This is the lower arm of a heavy robot, between shoulder and elbow. It hangs on one side of the robot's middle plane; the axes are parallel and 1,300 mm apart. The shoulder reducer's output is 380 mm across, 208 mm from that plane, with fifteen M20 threads at 160 mm radius. The elbow's is 270 mm across, 200 mm from the plane, with twelve M16 at 110 mm radius. A balancing cylinder pulls with 110 kN, at worst 156, on a pin 165 mm behind the shoulder axis; its eye is 50 mm thick. The arm swings from 40° behind upright to 110° ahead. There, crash blocks 56 mm square, 327 mm from the shoulder axis, stop it with 176 kN. An elbow stop also strikes it, at about 192 mm radius. It carries 600 kg at 3.1 m from the shoulder, and a 70 mm hose. We build 300 a year.

Stiffness rules here, not strength. At mid-length the arm is a rounded box of 264 × 212 mm with 25 mm walls. Taken as a plain box, it sags about 0.4 mm at the elbow under the load. Ductile iron suits this; aluminium would sag 2.4 times as far.

At 300 a year, sand casting round one core gives the hollow shape, the two hubs and the stops in one piece. The box widens to about 500 mm at the shoulder and 370 mm at the elbow, to take the reducers. Both hubs are bored in one set-up, which keeps the axes parallel.

The cylinder's pin is held on both sides of a 60 mm slot, so it isn't bent as an overhung pin would be. A striker on the shoulder hub is stepped at each end: the step seats a crash block and keeps it from turning. A short lug meets the elbow's stop. Two milled pads on the outer face take the hose clamps.

Each hub also has an M10 × 1 grease hole, for a plug that seals under its collar. On the cast skin a plug would leak, so each hole is spot-faced, 18 mm across and 2 mm deep.

The model, in CadQuery:

```python
"""Link arm."""

import math

import cadquery as cq


class Reducer:
    """Its z runs toward the output, from the input-side face of the case's flange."""

    def __init__(self, body_r, front, carrier_r, carrier_bolts, index):
        self.body_r = body_r
        self.front = front
        self.carrier_r = carrier_r
        self.carrier_bolts = carrier_bolts  # radius, angles about each of the three pillars
        self.index = index  # angle and height of the notch that the mastering gauge finds


X, Y = cq.Vector(1, 0, 0), cq.Vector(0, 1, 0)
CENTRE = [(0, 0)]


def face(origin, out):
    return cq.Plane(cq.Vector(*origin), X, out)


def polar(radius, angle):
    return radius * math.cos(math.radians(angle)), radius * math.sin(math.radians(angle))


def groups(radius, angles, start=90):
    return [polar(radius, start + 120 * k + a) for k in range(3) for a in angles]


PITCH = {6: 1, 8: 1.25}  # ISO 261 coarse
CLEAR = {16: 17.5, 20: 22}  # ISO 273
STOCK = 4  # machining allowance on castings
LEAD_IN = 0.5
PLUG = 10  # grease goes in and out through DIN 908 plugs on machined faces, and DIN 906 taper plugs in the cast skin
GAUGE_L = 46

LINK_LENGTH = 1300
RANGE = {"A2": (-130, 20)}
A2_GEAR = Reducer(248, 108, 190, (160, (-32, -16, 0, 16, 32)), (-20, 80))
A3_GEAR = Reducer(168, 100, 135, (110, (-27, -9, 9, 27)), (-90, 65))


def case_index(gear, y, z):
    angle, height = gear.index
    across, up = polar(gear.body_r, angle)
    return cq.Plane(cq.Vector(across, y - height, z + up), -Y, cq.Vector(across, 0, up))


A2_SEAT = -100
CLAMP_SPOTS = [(-47, 0), (47, 0)]
STRIKER_R, STRIKER_FROM = (300, 358), -78
STOP_MIDDLE = 108
BUFFER_R = 335
BUFFER_SPREAD = 79
BUFFER = (50, 36)
HORNS = [(STOP_MIDDLE + way * BUFFER_SPREAD, way) for way in (1, -1)]  # the column's two fixed buffers, which the crash blocks meet: the angle of each one's face, from level behind the shoulder up and over, and the way that it looks
HORN_DRAFT, BUFFER_EDGE = 1.5, 5
LINK_PARTING, LINK_WALL = -240, 25
LINK_ROWS = [(-20, -250, 250, 0, -125, 44, 3.5, 3.5), (70, -258, 258, 0, -152, 48, 3.5, 3.5), (220, -236, 246, 0, -175, 48, 3.5, 3.5),
             (434, -168, 192, 0, -180, 45, 3.5, 3.5), (750, -128, 136, 0, -170, 42, 3.5, 3.5), (1000, -140, 140, 0, -155, 38, 3.5, 3.5),
             (1200, -176, 176, 0, -135, 34, 3.5, 3.5), (1300, -186, 186, 0, -122, 32, 3.5, 3.5), (1390, -163, 163, 0, -108, 30, 3.5, 3.5),
             (1455, -103, 103, 0, -85, 26, 3.2, 3.2), (1484, -28, 28, 0, -40, 16, 2.6, 2.6)]
HUB_R, HUB_LIP, HUB_BACK, ROD_SLOT = 274, -160, -254, -314
ROD_PIN_R, ROD_PIN_ANGLE, EAR_FACE = 165, 183, -358
ROD_PIN = polar(ROD_PIN_R, ROD_PIN_ANGLE)
ARCH = [(-330, 240), (-190, 110), (-120, 165), (-40, 198), (70, 190), (170, 120), (215, 30), (330, 0), (330, -120), (-330, -120)]
CLEVIS = [(-58, -22), (-22, -54), (118, -54), (118, 60), (40, 60), (-58, 52)]  # about the rod's pin, as is the room that the rod and its eye sweep
ROD_ROOM = [(-78, -78), (120, -78), (68, -27), (74, 13), (54, 52), (11, 78), (-78, 78)]
STRIKER, STRIKER_POCKETS = (-97, -49), ((-92, -81), (-65, -54))  # from and to in degrees
A2_BUFFER, A2_BUFFER_R, A2_BUFFER_GAP, A2_BUFFER_LEAN = (56, 56, 105), 327, 1, 7
A2_BUFFER_AHEAD = (BUFFER_R - BUFFER[0] / 2 + BUFFER_EDGE) * math.sin(math.radians(A2_BUFFER_LEAN))
STRIKER_SEATS = [cq.Plane(cq.Location(face((0, STRIKER_FROM - A2_BUFFER[1] / 2, 0), -Y))
                          * cq.Location((0, 0, 0), (0, 0, 1), 270 - angle + end - way * (A2_BUFFER_GAP + A2_BUFFER_LEAN))
                          * cq.Location((A2_BUFFER_R, way * A2_BUFFER_AHEAD, 0), (0, 0, 1), 90 - 90 * way)
                          * cq.Location((0, 0, 0), (1, 0, 0), -90 - HORN_DRAFT)
                          * cq.Location((0, 0, -A2_BUFFER[2])))
                 for (angle, way), end in zip(HORNS, RANGE["A2"])]
ELBOW_LUG_R, ELBOW_LUG_HALF, ELBOW_LUG_FROM = (172, 215), 10, -144  # the A3 stop's striker and half its angle
A2_HUB, A3_SEAT = face((0, A2_SEAT - A2_GEAR.front, 0), Y), -100
A3_HUB = face((0, A3_SEAT - A3_GEAR.front, LINK_LENGTH), Y)
A2_CARRIER_FACE = face((0, A2_HUB.origin.y - 24, 0), -Y)
A3_CARRIER_FACE = face((0, A3_HUB.origin.y - 36, LINK_LENGTH), -Y)
EAR = face((ROD_PIN[0], EAR_FACE, ROD_PIN[1]), -Y)
ROD_PIN_D, ROD_PIN_STEP, SPACER_SEAT = 60, 70, HUB_BACK + 2
CLAMP_SEATS = [face((0, y, z), -Y) for y, z in ((-428, 430), (-422, 700))]
A2_INDEX, A3_INDEX = case_index(A2_GEAR, A2_SEAT, 0), case_index(A3_GEAR, A3_SEAT, LINK_LENGTH)


def along_link(along, across, side):
    return cq.Vector(across, side + LINK_PARTING, along)


def section(row, draft=0.035, steps=16):
    """One outline of a sculpted casting. Its two halves meet on the parting and lean away from it by the draft."""
    along, low, high, belly, left, right, full_low, full_high = row
    halves = []
    for side in (left, right):
        fine = []
        for k in range(401):
            turn = k * math.pi / 400
            reach, full = (high - belly, full_high) if k <= 200 else (low - belly, full_low)
            out = math.sin(turn) ** (2 / full) if 0 < k < 400 else 0
            lean = math.copysign(min(draft * abs(side), 0.5 * abs(reach)), reach)
            fine.append(along_link(along, belly + (reach - lean * out) * abs(math.cos(turn)) ** (2 / full), side * out))
        run = [0]
        for a, b in zip(fine, fine[1:]):
            run.append(run[-1] + (b - a).Length)
        points = [fine[0]]
        for k in range(1, steps):
            s = run[-1] * k / steps
            i = sum(r <= s for r in run) - 1
            points.append(fine[i] + (fine[i + 1] - fine[i]) * ((s - run[i]) / (run[i + 1] - run[i])))
        points.append(fine[-1])
        ways = [(along_link(0, -draft * abs(side), way * side) - along_link(0, 0, 0)).normalized() * (run[-1] / steps) for way in (1, -1)]
        halves.append(cq.Edge.makeSpline(points, tangents=ways, parameters=list(range(steps + 1)), scale=False))
    return cq.Wire.assembleEdges(halves)


def even(rows, count=24):
    """Rows at even steps, on curves through the given ones that never overshoot them."""
    steps = [math.hypot(b[0] - a[0], max(abs(b[i] - a[i]) for i in (1, 2, 4, 5))) for a, b in zip(rows, rows[1:])]
    rates = [[(v - u) / h for u, v in zip(a, b)] for a, b, h in zip(rows, rows[1:], steps)]
    slopes = [rates[0], *([2 * p * q / (p + q) if p * q > 0 else 0 for p, q in zip(a, b)] for a, b in zip(rates, rates[1:])), rates[-1]]
    out = []
    for i in range(count):
        s, k = i * sum(steps) / (count - 1), 0
        while k < len(steps) - 1 and s > steps[k]:
            s, k = s - steps[k], k + 1
        t, h = s / steps[k], steps[k]
        out.append([(1 + 2 * t) * (1 - t) ** 2 * a + t * (1 - t) ** 2 * h * p + t * t * (3 - 2 * t) * b + t * t * (t - 1) * h * q
                    for a, b, p, q in zip(rows[k], rows[k + 1], slopes[k], slopes[k + 1])])
    return out


def lofted(rows):
    """A smooth solid through rows of (along, low, high, belly, left, right, fullness below, fullness above); left and right count from the parting."""
    return cq.Solid.makeLoft([section(row) for row in even(rows)])


def ribbed(rows, count=58, draft=0.035, steps=20):
    """A large body through such rows, ruled between close ribs. All ribs have their points at the slopes of the middle rib's, so no strip between two ribs is twisted."""
    ribs = even(rows, count)
    middle = ribs[count // 2]

    def quarter(rib, end, side, full):
        """The last three say which of the row's sizes hold for it."""
        lean, power = math.copysign(draft * abs(rib[side]), rib[end] - rib[3]), rib[full] / (rib[full] - 1)
        reach, points = rib[end] - rib[3] - lean, []
        for k in range(steps + 1):
            slope = [size * math.sin(math.pi / 2 * n / steps) ** (middle[full] - 0.7) for size, n in ((reach / (middle[end] - middle[3]), steps - k), (rib[side] / middle[side], k))]
            up, out = ((v / sum(s ** power for s in slope) ** (1 / power)) ** (power - 1) for v in slope)
            points.append(along_link(rib[0], rib[3] + lean * (1 - out) + reach * up, rib[side] * out))
        ways = [(along_link(0, *way) - along_link(0, 0, 0)).normalized() * (b - a).Length
                for way, a, b in (((-lean, rib[side]), *points[:2]), ((-reach, 0), *points[-2:]))]
        return cq.Edge.makeSpline(points, tangents=ways, parameters=list(range(steps + 1)), scale=False)

    return cq.Solid.makeLoft([cq.Wire.assembleEdges([quarter(rib, end, side, full) for side in (4, 5) for end, full in ((1, 6), (2, 7))])
                              for rib in ribs], True)


def hollowed(rows, wall):
    """The rows of the room inside a sculpted body."""
    def slope(k, i):
        a, b = rows[max(k - 1, 0)], rows[min(k + 1, len(rows) - 1)]
        return min(math.hypot(1, (b[i] - a[i]) / (b[0] - a[0])), 1.8)
    return [(r[0], r[1] + wall * slope(k, 1), r[2] - wall * slope(k, 2), r[3], r[4] + wall * slope(k, 4), r[5] - wall * slope(k, 5), *r[6:]) for k, r in enumerate(rows)]


def outline(corners, radius):
    """A wire through corners, rounded by a radius."""
    shape = cq.Face.makeFromWires(cq.Wire.makePolygon([cq.Vector(*c) for c in corners], close=True))
    return shape.fillet2D(radius, shape.Vertices()).outerWire()


def drafted(on, corners, height, radius, draft):
    """A pad that narrows away from a face."""
    middle = [sum(c[i] for c in corners) / len(corners) for i in (0, 1)]
    half = [max(abs(c[i] - middle[i]) for c in corners) for i in (0, 1)]
    lean = height * math.tan(math.radians(draft))
    top = [tuple(m + (v - m) * (1 - lean / h) for v, m, h in zip(c, middle, half)) for c in corners]
    base = cq.Location(on)
    return cq.Solid.makeLoft([outline(corners, radius).moved(base),
                              outline(top, radius).moved(base * cq.Location((0, 0, height)))], True)


def spun(on, profile):
    """A profile of (radius, height) revolved about a face's normal."""
    return cq.Workplane(cq.Plane(on.origin, on.xDir, -on.yDir)).polyline(profile).close().revolve(360, (0, 0), (0, 1))


def rod(on, d, start, end, spots=CENTRE):
    return cq.Workplane(on).workplane(offset=start).pushPoints(spots).circle(d / 2).extrude(end - start)


def sleeve(on, d, bore, start, end):
    return cq.Workplane(on).workplane(offset=start).circle(d / 2).circle(bore / 2).extrude(end - start)


def fitted(on, d, inner, depth, mouth=0, width=LEAD_IN):
    """An H7 seat with a lead-in at its mouth."""
    r, fall = d / 2, width * math.sqrt(3)
    return spun(on, [(inner / 2, -depth), (r, -depth), (r, mouth - fall), (r + 1.5 * width, mouth + fall / 2), (inner / 2, mouth + fall / 2)])


def sunk(on, spots, d, depth, sink, over):
    """Through holes, with a counterbore that comes down to the face from over it."""
    return rod(on, d, -depth - 1, over, spots).union(rod(on, sink, 0, over, spots))


def tapped(on, spots, thread, depth):
    drill = round(thread - PITCH[thread] + 0.01, 1)
    return rod(on, thread, -depth, 0.5, spots).union(rod(on, drill, -depth - 2 * PITCH[thread], 0.5, spots))


def gauge_thread(index, start, end):
    """Through a wall that lies between two distances from the notch."""
    return rod(index, PLUG, start - 1, end + 0.5)


def sector(y, inner, outer, start, end, z=0):
    a, b = ([polar(radius, angle) for angle in (start, (start + end) / 2, end)] for radius in (inner, outer))
    return (cq.Workplane("XZ", origin=(0, y, z))
            .moveTo(*b[0]).threePointArc(b[1], b[2])
            .lineTo(*a[2]).threePointArc(a[1], a[0])
            .close().val())


# outside
(start, end), (inner, outer) = STRIKER, STRIKER_R
link = cq.Workplane(obj=ribbed(LINK_ROWS))
link = link.union(spun(face((0, 0, 0), Y), [(0, HUB_BACK), (HUB_R, HUB_BACK), (HUB_R + 1, LINK_PARTING), (HUB_R - 2, HUB_LIP + STOCK), (0, HUB_LIP + STOCK)]))
for root, tip, top, inset in ((HUB_R - 15, inner + 20, HUB_LIP - 2, 1), (inner - 4, outer + 4, STRIKER_FROM, -0.7)):  # the striker's web and head
    link = link.union(cq.Solid.makeLoft([sector(LINK_PARTING, root, tip, start + inset, end - inset),
                                         sector(top, root + 4, tip - 4, start + inset + 0.7, end - inset - 0.7)], True))
for first, last in STRIKER_POCKETS:
    link = link.cut(cq.Solid.makeLoft([sector(LINK_PARTING + up, HUB_R + 10 - grown, outer - 24 + grown, first - grown / 5, last + grown / 5)
                                       for up, grown in ((LINK_WALL, 0), (170, 4))], True))
for seat in STRIKER_SEATS:
    low = A2_BUFFER[1] / 2 + 2
    link = link.cut(cq.Workplane(seat).moveTo(0, (60 - low) / 2).rect(160, 60 + low).extrude(150))
link = link.union(drafted(face((ROD_PIN[0], HUB_BACK + 1, ROD_PIN[1]), -Y), CLEVIS, HUB_BACK + 1 - EAR_FACE + STOCK, 30, 1.2))
link = link.union(cq.Solid.makeLoft([sector(y, ELBOW_LUG_R[0] + lean, ELBOW_LUG_R[1] - lean, -90 - half, -90 + half, LINK_LENGTH)
                                     for y, lean, half in ((LINK_PARTING, 0, ELBOW_LUG_HALF + 0.6), (ELBOW_LUG_FROM, 1.8, ELBOW_LUG_HALF))], True))
link = link.cut(spun(A2_HUB, [(0, -10), (112, -10), (120, 3 + STOCK), (202, 3 + STOCK), (208, 1), (250, 1), (253, 8), (255, 60), (0, 60)]))
link = link.union(spun(A3_HUB, [(0, -38), (166, -38), (160, 3 + STOCK), (0, 3 + STOCK)]))
link = link.cut(spun(A3_HUB, [(0, -8), (68, -8), (78, 10), (0, 10)]))
for seat in CLAMP_SEATS:
    link = link.union(spun(seat, [(0, STOCK), (56, STOCK), (64, -28), (0, -28)]))

# core
back = face((0, 0, 0), -Y)
arch = cq.Workplane("XZ", origin=(0, HUB_BACK, 0)).polyline(ARCH[::-1]).close().extrude(190).edges("|Y").fillet(20)
ear = (cq.Workplane("XZ", origin=(ROD_PIN[0], HUB_BACK, ROD_PIN[1]))
       .polyline(CLEVIS).close().extrude(HUB_BACK - EAR_FACE + STOCK).edges("|Y").fillet(30))
rod_room = (cq.Workplane("XZ", origin=(ROD_PIN[0], HUB_BACK, ROD_PIN[1]))
            .polyline(ROD_ROOM).close().extrude(HUB_BACK - ROD_SLOT))
room = (
    cq.Workplane(obj=lofted(hollowed(LINK_ROWS, LINK_WALL)[1:8]))
    .cut(rod(back, 2 * HUB_R + 20, 150, -HUB_BACK))
    .cut(rod(back, 170, 150, 450, [ROD_PIN]))
    .cut(rod(A3_CARRIER_FACE, 340, -60, 2))
    .union(spun(A3_CARRIER_FACE, [(0, 2), (134, 2), (140, 170), (0, 170)]))  # open hub at the elbow
    .union(arch.cut(ear))
    .union(rod_room)
)
link = link.cut(room)

# machining
spacer_depth = SPACER_SEAT - EAR_FACE
cuts = [
    sunk(face((0, HUB_BACK + 2, 0), -Y), CENTRE, PLUG, 34, 18, 5),  # spot-faced 2 deep in the cast skin, for the plugs' collars
    sunk(A3_CARRIER_FACE, CENTRE, PLUG, 28, 18, 5),
    sleeve(face((0, HUB_LIP, 0), Y), 2 * HUB_R + 8, 500, 0, 5),
    sleeve(A2_HUB, 420, 230, 3, 8),
    fitted(A2_HUB, 2 * A2_GEAR.carrier_r, 230, 0, 3),
    sleeve(A3_HUB, 330, 140, 3, 8),
    fitted(A3_HUB, 2 * A3_GEAR.carrier_r, 140, 0, 3),
    sunk(A2_CARRIER_FACE, groups(*A2_GEAR.carrier_bolts, ROD_PIN_ANGLE + 60), CLEAR[20], 24, 33, 26),
    sunk(A3_CARRIER_FACE, groups(*A3_GEAR.carrier_bolts), CLEAR[16], 36, 28, 5),
    rod(EAR, 80, 0, 40),
    fitted(EAR, ROD_PIN_STEP, 0, spacer_depth, 0, 2 * LEAD_IN),  # it goes on across the clevis and seats the spacer in the hub
    rod(EAR, ROD_PIN_D, -spacer_depth - 20, -spacer_depth),  # H7
    rod(EAR, 16, -spacer_depth - 20 - 25, -spacer_depth - 20 + 0.5),
]
for seat in CLAMP_SEATS:
    cuts += [rod(seat, 130, 0, 5), tapped(seat, CLAMP_SPOTS, 8, 18)]
cuts += [gauge_thread(A2_INDEX, 5, 28), gauge_thread(A3_INDEX, 4, GAUGE_L)]
cuts += [tapped(seat, CENTRE, 6, 14) for seat in STRIKER_SEATS]
for cut in cuts:
    link = link.cut(cut)

result = link
```
